Please design the heated holder for one standard cuvette, 12.5 x 12.5 x 45 mm, in a spectrophotometer.

Datum: the cuvette's axis at the holder's top face; x along the beam, y to the front, z up. The beam crosses at z = -15.5, 8.5 mm above the cuvette's base. Two lens barrels, 6 mm in diameter, end 8 mm from the axis and must be locked there. The top face hangs against an insulating frame by M3 screws at (±12, 9).

A leaf spring, 4.4 mm wide, is held on the rear by an M2.5 screw at z = -4, entering 2.7 mm. It reaches down to z = -20 and presses the cuvette forward, its nose at z = -17. Also fit a 4 x 15 mm cartridge heater, a 2 x 9 mm temperature probe and, underneath, a 15 mm magnetic stirrer drive.

The frame lies in a 40 x 34 mm opening centred at y = -0.5; the holder comes up to it from below and stays under the opening. The sample is held at 37 °C and drips happen. 3,000 a year.

Even temperature asks for metal all round the cuvette, so this is one milled block of 6061 aluminium, 32 x 23.4 x 27 mm, anodised dark against stray light and drips.

The pocket is 12.8 mm square and 24 mm deep; the spring takes up the 0.3 mm of play. Four 4 mm corner holes clear the cuvette's corners, which a cutter can't leave sharp.

Lens seats and the 3 mm beam hole are drilled in one line, so the lenses face each other. M3 set screws from the rear lock the barrels.

The rear wall is 3 mm, just more than the spring screw enters, so it can't touch the cuvette. A 5 x 15 mm slot lets the spring through.

The front wall is 7.6 mm. The heater goes up its middle, with 1.75 mm of metal on each side, and the probe beside it. The floor is 3 mm, which keeps the stirrer's magnets close to the stir bar.

The part in CadQuery (millimetres):

```python
"""Cuvette block."""

from math import radians, tan
import cadquery as cq

CLEAR_M3 = 3.4
POCKET = 12.8
POCKET_DEPTH = 24
BEAM = 8.5
BLOCK_W, BLOCK_REAR, BLOCK_FRONT, BLOCK_H, LENS_D, LENS_X, LENS_SEAT, APERTURE = 32, -9.4, 14, 27, 6, 11.5, 8, 3
BLOCK_SCREWS, HEATER_AT, THERMISTOR_AT = [(-12, 9), (12, 9)], (0, 10.2), (6, 10.8)
RELIEF_D = 4
RELIEF_AT = 5.4
LEAF_SCREW_Z = -4
LEAF_SLOT = (5, 15, -14.5)


def make_cuvette_block():
    beam, (slot_w, slot_l, slot_z) = BEAM - POCKET_DEPTH, LEAF_SLOT

    # block, cuvette pocket with corner reliefs, and screw holes
    piece = (
        cq.Workplane("XY")
        .moveTo(0, (BLOCK_FRONT + BLOCK_REAR) / 2)
        .rect(BLOCK_W, BLOCK_FRONT - BLOCK_REAR)
        .extrude(-BLOCK_H)
        .edges("|Z")
        .fillet(2)
        .moveTo(0, 0)
        .rect(POCKET, POCKET)
        .cutBlind(-POCKET_DEPTH)
        .rarray(2 * RELIEF_AT, 2 * RELIEF_AT, 2, 2)
        .circle(RELIEF_D / 2)
        .cutBlind(-POCKET_DEPTH)
        .pushPoints(BLOCK_SCREWS)
        .circle(CLEAR_M3 / 2)
        .cutBlind(-BLOCK_H)
    )

    # beam bore: a lens seat at each end, coned down to the aperture
    cone_end = LENS_SEAT - (LENS_D - APERTURE) / 2 / tan(radians(59))
    bore = (
        cq.Workplane("XY", origin=(0, 0, beam))
        .polyline([
            (-BLOCK_W / 2, 0),
            (-BLOCK_W / 2, LENS_D / 2),
            (-LENS_SEAT, LENS_D / 2),
            (-cone_end, APERTURE / 2),
            (cone_end, APERTURE / 2),
            (LENS_SEAT, LENS_D / 2),
            (BLOCK_W / 2, LENS_D / 2),
            (BLOCK_W / 2, 0),
        ])
        .close()
        .revolve(360, (0, 0, 0), (1, 0, 0))
    )
    piece = piece.cut(bore)

    # heater and thermistor, from below
    below = cq.Workplane("XY", origin=(0, 0, -BLOCK_H))
    piece = piece.cut(below.pushPoints([HEATER_AT]).circle(4.1 / 2).extrude(16))
    piece = piece.cut(below.pushPoints([THERMISTOR_AT]).circle(2.1 / 2).extrude(10))

    # lens screws, leaf screw and leaf slot, from the rear
    lens_screws = (
        cq.Workplane("XZ", origin=(0, BLOCK_REAR, 0))
        .pushPoints([(x, beam) for x in (-LENS_X, LENS_X)])
        .circle(3 / 2)
        .extrude(BLOCK_REAR)
    )
    leaf_screw = (
        cq.Workplane("XZ", origin=(0, BLOCK_REAR, LEAF_SCREW_Z))
        .circle(2.5 / 2)
        .extrude(BLOCK_REAR)
    )
    leaf_slot = (
        cq.Workplane("XZ", origin=(0, BLOCK_REAR, slot_z))
        .rect(slot_w, slot_l)
        .extrude(BLOCK_REAR)
        .edges("|Y")
        .fillet(2.2)
    )
    return piece.cut(lens_screws).cut(leaf_screw).cut(leaf_slot)


result = make_cuvette_block()
```
